Two of these join a film frame to its lift slider, one under the slider and one on top, so we need 300 a year. Use the column's axis and the part's underside as datum.

The slider is 116 mm square, and M6 rods pass through at (±48, ±48) in its own axes. A 50 mm square column runs through the middle and must stay clear.

The frame stands at 45 degrees to the slider. In the frame's axes its flat back is the plane y = 88, with M6 threads at x = ±77, 38 mm above your underside. The upper and lower pairs of threads are 311 mm apart, but the slider's stacked height varies by a millimetre or so.

Each screw point can see 200 N towards or away from the column. At the ends of travel the part lands on 25 mm rubber buffers, centred 42 mm from the column's axis.

The part closes the slider's end and carries the frame, so one plate does both: 6 mm steel, laser-cut, with two ears folded up. The 45 degrees cost nothing. The body is simply the slider's square, cut at 45 degrees to the fold line.

A 54 mm square hole clears the column by 2 mm all round. The rim outside it is wide enough for the buffers to land on.

Each ear is 30 mm wide and 57 mm high, and its outer face lies at y = 88. With 200 N at about 35 mm above the plate's middle, the ear sees 7 N m, or 39 MPa. The bend has an inner radius of 8 mm.

The screw holes are upright slots, 6.6 mm wide with 2.5 mm between centres. They take up the slider's height, so the frame isn't strained when it is bolted on. Zinc plating suits a bolted part that gets knocked.

CAD program (CadQuery, mm):

```python
"""Carriage bracket. Closes the front slider and reaches out to the film frame with two ears."""

import math
import cadquery as cq

SLIDER = 116
TIE_RODS = [(i * 48, j * 48) for i in (-1, 1) for j in (-1, 1)]
GUIDE_R = 4
LID_T, LID_HOLE = 6, 54
FILM_TURN = 45
FRAME_Y = 88
EAR_X, EAR_W, EAR_H, EAR_SCREW, EAR_R = 77, 30, 57, 38, 8
CLEAR = {3: 3.4, 4: 4.5, 5: 5.5, 6: 6.6, 8: 9}

corner, outer, bend = SLIDER / math.sqrt(2), EAR_X + EAR_W / 2, FRAME_Y - LID_T - EAR_R
waist = (corner + outer - bend + 4) / 2
square = cq.Workplane("XY").transformed(rotate=(0, 0, -FILM_TURN))
right = [(corner, 0), (waist, corner - waist), (outer, bend - 4), (outer, bend), (corner - bend, bend)]

bracket = (
    cq.Workplane("XY")
    .polyline([(0, -corner), *right, (0, corner), *[(-x, y) for x, y in right[::-1]]])
    .close()
    .extrude(LID_T)
    .edges("|Z")
    .filter(lambda e: abs(e.Center().x) < outer - 1 and abs(e.Center().y - bend) > 1)
    .fillet(6)
    .cut(square.rect(LID_HOLE, LID_HOLE).extrude(LID_T).edges("|Z").fillet(GUIDE_R))
    .cut(square.pushPoints(TIE_RODS).circle(CLEAR[6] / 2).extrude(LID_T))
)

fold_z, outer_r, s = LID_T + EAR_R, LID_T + EAR_R, math.sqrt(0.5)
for x in (-EAR_X, EAR_X):
    ear = (
        cq.Workplane("YZ", origin=(x, 0, 0))
        .moveTo(bend, 0)
        .threePointArc((bend + outer_r * s, fold_z - outer_r * s), (FRAME_Y, fold_z))
        .lineTo(FRAME_Y, EAR_H)
        .lineTo(FRAME_Y - LID_T, EAR_H)
        .lineTo(FRAME_Y - LID_T, fold_z)
        .threePointArc((bend + EAR_R * s, fold_z - EAR_R * s), (bend, LID_T))
        .close()
        .extrude(EAR_W / 2, both=True)
        .edges("|Y and >Z")
        .fillet(8)
    )
    bracket = bracket.union(ear)

# slots take up the slider's height
slots = (
    cq.Workplane("XZ", origin=(0, FRAME_Y, 0))
    .pushPoints([(k * EAR_X, EAR_SCREW) for k in (-1, 1)])
    .slot2D(2.5 + CLEAR[6], CLEAR[6], 90)
    .extrude(LID_T)
)

result = bracket.cut(slots)
```
